We need the iron core for the rotor of a two-pole induction motor inside a sealed helium compressor.

- **Stator:** bore 67 mm, stack 120 mm high, level with yours.
- **Shaft:** the seat is 20.04 mm in diameter, and your lower face rests on its shoulder. A 2 mm undercut above the shoulder leaves 118 mm of seat in your bore. Bearing play lets the top of the rotor sway 0.05 mm.
- **Cage:** 19 copper rods of 5 mm lie evenly on a 59 mm circle. Their ends are upset to 5.1 mm inside the core over 12 mm. Copper rings are then silver-brazed to them at both end faces, at over 600 °C.

The motor runs at 3,400 rpm and gives 6 N m, 14 N m at peak. It stands in oily helium at up to 110 °C, and nothing may come off into that gas. We build 400 compressors a year, with one core in each.

The alternating field would drive eddy currents through solid iron, so the core is a stack of 0.5 mm electrical steel sheets, 240 for the 120 mm. At 400 a year they are cut by laser, which saves a stamping die. The stack is welded: glue or varnish would burn when the cage is brazed.

The outside is 66 mm, which leaves a 0.5 mm air gap, ten times the shaft's sway. It is ground together with the bore after brazing, so heat distortion is removed and both run true.

The 19 holes are 5.1 mm, so plain rod slides in and its upset ends fill them. They are closed toward the gap by 0.95 mm of steel, which holds the rods in while they are upset.

The 20 mm bore is shrunk onto the shaft by 0.04 mm, without a key. At 300 °C it opens by 20 × 0.000012 × 280 = 0.067 mm, enough to drop on. A grip of 2 MPa would already carry 0.1 × 2 × π × 20² / 2 × 118 = 14.8 N m.

CAD program (CadQuery, mm):

```python
"""Rotor core."""

import cadquery as cq

STACK_H = 120
ROTOR_D = 66
ROTOR_BORE = 20
BARS = 19
BAR_D = 5
BAR_R = 29.5
BAR_UPSET = (BAR_D + 0.1, 12)

stock = 0
d = ROTOR_D + 2 * stock
bore = ROTOR_BORE - 2 * stock
length = STACK_H
bar_hole = BAR_UPSET[0]

result = (
    cq.Workplane("XY")
    .circle(d / 2)
    .circle(bore / 2)
    .polarArray(BAR_R, 0, 360, BARS)
    .circle(bar_hole / 2)
    .extrude(length)
)
```
